This is the pressure body of a pneumatic gripper, run at up to 10 bar on oiled air, 500 a year, within 115 by 70 mm. Measured back from its front face: a yoke tail 23 by 33 mm retracts to 14.5; a 25.28 mm rod bushing spans 14.9 to 25.4, where its 30 mm flange seats, and a retaining ring holds it at 18; an oval piston (50.3 mm half circles, centres 26.2 apart, seal 51.8 free) works from 25.4 to 49.3, its seal never ahead of 33; the cap joins at 54.8, and its 50.6 mm oval spigot reaches in to 49.3, with an O-ring that seals on the bore between 50.8 and 53.2.

The front takes four 5/16-18 screws on 38.1 by 42.9 mm, 15 deep, and two 3/16 in dowels 57.2 apart, level with the lower screws. The cap's four 1/4-20 screws sit on 85.7 by 44.5, 12 deep. Two 5/16 in socket screws cross the thickness, 85.7 apart. Add one G1/8 port and two switch seats, 8.3 by 41.3 by 2.4 mm, over magnets 26.2 apart.

The piston needs a hard, smooth track in a light body, so I mill the block from 6061-T6 bar, hardcoat it and polish the bore to Ra 0.4. At 500 a year a casting die isn't worth making.

The bore is 50.8 mm across its half circles. Its mouth opens to 52.5 mm at 30 degrees, so the 51.8 mm seal enters without being cut. Bore and bushing seat are finished in one set-up to keep them in line.

At the front, a 41.3 mm recess goes 18 mm deep. The yoke tail's corners lie 20.1 mm from the axis, so they clear by 0.5 mm, and the recess floor is the retaining ring's shoulder. That leaves a 7.4 mm seat for the bushing.

The block is 63.5 mm thick, which leaves 3.95 mm between the switch seats and the bore. The port's 3.2 mm passage enters right behind the bore's floor, ahead of the piston seal at every position.

CAD program (CadQuery, mm):

```python
"""Cylinder block."""

import math
import cadquery as cq

IN = 25.4
EDGE = 0.3  # break on outside edges
LEAD = 0.4  # lead-in at pin holes and pilots
SEAL_LEAD, BORE_LEAD, SEAL_LEAD_ANGLE = 1.0, 1.5, 30  # lead-in that a seal passes, and the longer one for the piston's
SEAL_FLARE = SEAL_LEAD * math.tan(math.radians(SEAL_LEAD_ANGLE))
BORE_FLARE = BORE_LEAD * math.tan(math.radians(SEAL_LEAD_ANGLE))
# threads: diameter, tap drill
UNC_1_4 = (IN / 4, 5.1)
UNC_5_16 = (5 / 16 * IN, 6.55)
G_1_8 = (9.728, 8.8)
CLEAR_5_16, CBORE_5_16, CBORE_5_16_DEPTH = 8.7, 13.5, 8.6
TAP_ROOM = 3
DOWEL_D = 3 / 16 * IN
PRESS = 0.03
PORT_FACE_D, PORT_FACE_DEPTH, PORT_TAP_DEPTH, PORT_ROOM, PASSAGE_D = 16, 0.3, 9.5, 1.5, 3.2
BLOCK_W, BLOCK_T, BLOCK_L = 4 * IN, 2.5 * IN, 54.8
MOUNT_SPAN, MOUNT_Y = 3.375 * IN, 11.9  # cross holes for 5/16 in socket head screws
SWITCH_W, SWITCH_L, SWITCH_DEPTH, SWITCH_R, SWITCH_SPAN, SWITCH_Y = 8.3, 41.3, 2.4, 1.5, 26.2, 31.3
BORE, BORE_FLAT, BORE_FLOOR_Y = 2 * IN, 26.2, IN  # two half circles, BORE_FLAT apart across the body
SEAT_D = IN  # bushing seat
RECESS_D, RECESS_DEPTH = 1.625 * IN, 18  # room for the yoke's tail and the retaining ring
HOUSING_TAP_DEPTH, CAP_TAP_DEPTH = 17.5, 14.5
DOWEL_SPAN, DOWEL_DEPTH = 2.25 * IN, 7.5  # in the front face, level with the lower screws
CLOSE_PORT_Y = 27.1
CAP_SCREW_GRID = (MOUNT_SPAN, 1.75 * IN)
FACE_GRID = (1.5 * IN, 1.6875 * IN)  # 5/16-18 screws in the front face


def facing_front(y):
    return cq.Workplane("XZ", origin=(0, y, 0))


def facing_rear(y):
    return cq.Workplane(cq.Plane(origin=(0, y, 0), xDir=(1, 0, 0), normal=(0, 1, 0)))


def tapped_hole(at, thread, depth, room=TAP_ROOM):
    """A blind thread and its tap drill, at the current locations."""
    d, drill = thread
    return at.cboreHole(drill, d, depth, depth + room)


def pin_hole(at, d, depth):
    """A fitting hole with its lead-in, at the current locations."""
    return at.cskHole(d, d + 2 * LEAD, 90, depth)


def seal_bore(at, d, depth):
    """A bore with a lead-in for a seal, at the current locations."""
    return at.cskHole(d, d + 2 * SEAL_FLARE, 2 * SEAL_LEAD_ANGLE, depth)


def oval(at, height):
    """The bore's outline, or one parallel to it."""
    return at.slot2D(BORE_FLAT + height, height)


block = (
    cq.Workplane("XY")
    .box(BLOCK_W, BLOCK_L, BLOCK_T, centered=(True, False, True))
    .edges()
    .chamfer(EDGE)
)

# seats for two Hall switches
switch_seats = (
    cq.Workplane("XY", origin=(0, SWITCH_Y, BLOCK_T / 2))
    .rarray(SWITCH_SPAN, 1, 2, 1)
    .slot2D(SWITCH_L, SWITCH_W, 90)
    .extrude(-SWITCH_DEPTH)
    .faces("<Z")
    .edges()
    .fillet(SWITCH_R)
)
block = block.cut(switch_seats)

for side in (1, -1):
    mount_face = cq.Plane(origin=(0, MOUNT_Y, side * BLOCK_T / 2), xDir=(1, 0, 0), normal=(0, 0, side))
    block = (
        block.copyWorkplane(cq.Workplane(mount_face))
        .rarray(MOUNT_SPAN, 1, 2, 1)
        .cboreHole(CLEAR_5_16, CBORE_5_16, CBORE_5_16_DEPTH, BLOCK_T)
    )

rear = facing_front(BLOCK_L)
block = oval(block.copyWorkplane(rear), BORE).cutBlind(BLOCK_L - BORE_FLOOR_Y)
block = oval(block.copyWorkplane(rear), BORE + 2 * BORE_FLARE).cutBlind(2 * BORE_LEAD, taper=SEAL_LEAD_ANGLE)

cap_screws = block.copyWorkplane(facing_rear(BLOCK_L)).rarray(*CAP_SCREW_GRID, 2, 2)
block = tapped_hole(cap_screws, UNC_1_4, CAP_TAP_DEPTH)
block = seal_bore(block.copyWorkplane(facing_rear(BORE_FLOOR_Y)), SEAT_D, BORE_FLOOR_Y)

block = pin_hole(block.copyWorkplane(facing_front(0)), RECESS_D, RECESS_DEPTH)
block = tapped_hole(block.rarray(*FACE_GRID, 2, 2), UNC_5_16, HOUSING_TAP_DEPTH)
dowels = block.pushPoints([(x, -FACE_GRID[1] / 2) for x in (-DOWEL_SPAN / 2, DOWEL_SPAN / 2)])
block = pin_hole(dowels, DOWEL_D - PRESS, DOWEL_DEPTH)

# air to close: a port with its spot face and its passage
port = cq.Workplane("YZ", origin=(BLOCK_W / 2, CLOSE_PORT_Y, 0))
block = tapped_hole(block.copyWorkplane(port), G_1_8, PORT_TAP_DEPTH, PORT_ROOM)
block = block.copyWorkplane(port).cboreHole(PASSAGE_D, PORT_FACE_D, PORT_FACE_DEPTH, BLOCK_W / 2)

result = block
```
